- Closes a reusable plastic laboratory flask for shaking and storage, by hand, without tools.
- Flask neck, measured down from its rim: bore 37.8 mm, which may be 0.5 mm a side larger or smaller; plain outside of 41.6 mm for 2 mm; GL 45 thread (45 x 4 mm, round, one start) from 2 to 14 mm; then 41 mm plain to 50 mm.
- Must also seal on GL 45 glass bottles with a 30 mm bore.
- Tight for 15 minutes upside down. It has to vent while at least one turn of thread holds.
- Hand torque is normally 2.2 N·m, 3.1 N·m at worst, with wet gloves at times.
- Touches the contents: water, 70% ethanol, dilute bleach. Washed at 60 °C and steamed loose at 121 °C; nothing may drop out in the washer.
- 40,000 a year, at low cost.

One piece of polypropylene bears the steam and has no liner to lose. Since the bore varies, I seal with a cone of 30° half-angle rather than a plug. Its tip is 36.7 mm across and enters the mouth by 1.3 mm when closed, with 0.2 mm of squeeze a side. A bore 0.5 mm a side off shifts the contact by 0.9 mm, still on the 2.3 mm face. Half a turn back, the cap has risen 2 mm and the cone is out of the mouth, with two turns still engaged.

The tip hangs 3 mm below the ceiling, so on a glass bottle it lands on the rim.

The cap is injection moulded on an unscrewing core. Thread, shoulder and cone all open toward the mouth. Eight facets, 48.6 mm across flats, give wet fingers a hold and keep the cap still while the core turns. The parting line follows the 52 mm flange, clear of the seal.

CAD program (build123d, mm):

```python
"""Cap, top up, with z = 0 at its open end; when closed, the flask's rim is at SEAT_Z = 21.9.

RIM_Z, THREAD_TOP, THREAD_END and CAP_Z are heights above the flask's foot.
"""

from math import radians, tan
from build123d import *

THREAD_D = 45  # neck 44.7 and cap 45.3, both drawn plain at one size
PITCH = 4
TURNS = 3
THREAD_L = TURNS * PITCH
SPIGOT_L = 2
NECK_D = 41
RIM_Z = 179
WALL = 1.6
BORE_D = NECK_D - 2 * WALL  # the wide mouth of a plastic flask; the GL 45 bore of 30 is that of thick glass necks
THREAD_TOP = RIM_Z - SPIGOT_L
THREAD_END = THREAD_TOP - THREAD_L
CAP_H = 25.6
FACETS = 8
CAP_AF = 48.6
CORNER_R = 18
TOP_CORNER_R = 11
BEVEL_H = 4.5
BEVEL_W = 2.4
EDGE_R = 0.6
FLANGE_D = 52
FLANGE_H = 2
FLANGE_R = 0.8
RING_D = 37
RING_R = 0.8
RING_DEPTH = 0.15
DRAFT = 0.5
TOP_T = 2  # leaves the 23.6 of depth of a GL 45 cap
CEILING_D = 41.2  # keeps the wall of the top through the bevel
PLAY = 0.3  # a side, over the thread's crests
LEAD_IN = 0.5
ROOT_R = 0.4
SEAL_H = 3  # GL 45 seal, 3 below the ceiling: on a bottle with a bore of 30 its tip seals on the rim
SEAL_ANGLE = 30
SEAL_FACE = 2.3  # height of the sloping face
SEAL_TIP = 0.5
SEAL_ENTRY = 1.3  # of the tip into the mouth, when closed
SQUEEZE = 0.2  # a side: what mouth and cone give at the closing torque
CEILING_Z = CAP_H - TOP_T
TIP_Z = CEILING_Z - SEAL_H
SEAT_Z = TIP_Z + SEAL_ENTRY
CAP_Z = RIM_Z - SEAT_Z

thread, slope, wedge = THREAD_D / 2, tan(radians(DRAFT)), tan(radians(SEAL_ANGLE))
tip = BORE_D / 2 + SQUEEZE - SEAL_ENTRY * wedge
root, bevel = tip + SEAL_FACE * wedge, CAP_H - BEVEL_H
with BuildPart() as cap:
    # Flange
    with BuildSketch(Plane.XZ) as flange:
        Rectangle(FLANGE_D / 2, FLANGE_H, align=Align.MIN)
        fillet(flange.vertices().group_by(Axis.X)[-1], FLANGE_R)
    revolve(axis=Axis.Z)
    # Faceted grip and its bevel
    for z, inset, corner in ((FLANGE_H, 0, CORNER_R), (bevel, (bevel - FLANGE_H) * slope, CORNER_R), (CAP_H, BEVEL_W, TOP_CORNER_R)):
        with BuildSketch(Plane.XY.offset(z)) as grip:
            RegularPolygon(CAP_AF / 2 - inset, FACETS, major_radius=False, rotation=180 / FACETS)
            fillet(grip.vertices(), corner)
    loft(ruled=True)
    fillet(cap.edges().group_by(Axis.Z)[-1], EDGE_R)
    fillet(cap.faces().filter_by(Plane.XY).sort_by(Axis.Z)[1].inner_wires()[0].edges(), ROOT_R)
    # Ring in the top
    with Locations((0, 0, CAP_H + RING_R - RING_DEPTH)):
        Torus(RING_D / 2, RING_R, mode=Mode.SUBTRACT)
    # Mouth, GL 45 thread, shoulder and sealing cone, all open toward the mouth for the core
    with BuildSketch(Plane.XZ) as hollow:
        Polygon((0, 0), (thread + PLAY + LEAD_IN, 0), (thread + PLAY, LEAD_IN), (thread, THREAD_END - CAP_Z),
                (thread, TIP_Z), (CEILING_D / 2, CEILING_Z), (0, CEILING_Z), align=None)
        Polygon((tip - SEAL_TIP - SEAL_H * slope, CEILING_Z), (tip - SEAL_TIP, TIP_Z), (tip, TIP_Z), (root, TIP_Z + SEAL_FACE),
                (root + (SEAL_H - SEAL_FACE) * slope, CEILING_Z), align=None, mode=Mode.SUBTRACT)
        fillet(hollow.vertices().group_by(Axis.Y)[-1].sort_by(Axis.X)[1:], ROOT_R)
    revolve(axis=Axis.Z, mode=Mode.SUBTRACT)

result = cap.part
```
